Suction nozzles on a placing head are changed automatically. This part keeps a nozzle in its holder and lets it go at the changer. Heights are in mm from the holder's lower end.

- Holder: 11 in diameter. Two opposite slots, 1.1 high and centred at 3.5, are cut in from the sides to 2.6 from the axis.
- Nozzle: its 7 mm shank sits in the holder, with a groove 5.5 in diameter from 3 to 4. The groove's flanks slope.
- Changing: a keeper holds the nozzle's collar while the holder is pulled off upward, with 36 N at most. The keeper's top lies at -2.
- The slots must be airtight against 60 kPa of vacuum and 0.05 MPa of blow-off.
- 4,800 are needed a year.

Holding, releasing and sealing can be done by one elastic ring. It is moulded in TPU, 13 outside and 5 high, and covers the holder from 1 to 6.

Its bore is 10.7, so on the 11 mm holder it is stretched by 0.3/10.7 = 2.8 % and grips by itself. Nearly 2 of band lie above and below each slot and shut it against leaks.

Inside are two ribs, 1 high, with flats 5.3 apart. They pass through the slots into the nozzle's groove. On the stretched ring they stand (7 - 5.3 - 0.3)/2 = 0.7 behind the shank's edge. When the holder is pulled off, the groove's sloping flanks push them outward and the nozzle comes free. The release force is still to be tested against the 36 N.

The mould parts through the middle of the ribs. Each half of the bore then draws straight out, and no slides are needed.

The part in FreeCAD (millimetres):

```python
"""Nozzle retainer. A band stretched over the holder: it seals the slots, and its ribs snap through them into the nozzle's groove."""

import FreeCAD as App
import Part
from FreeCAD import Vector

HOLDER = (11, 22)

d = HOLDER[0]
gap = 5.3

retainer = Part.makeCylinder((d + 2) / 2, 5, Vector(0, 0, 1))
bore = Part.makeCylinder((d - 0.3) / 2, 5, Vector(0, 0, 1))

# The ribs are left standing in the bore, on either side of the gap
for y in (gap / 2, -gap / 2 - d):
    bore = bore.cut(Part.makeBox(d, d, 1, Vector(-d / 2, y, 3)))

result = retainer.cut(bore)
Part.show(result)
```
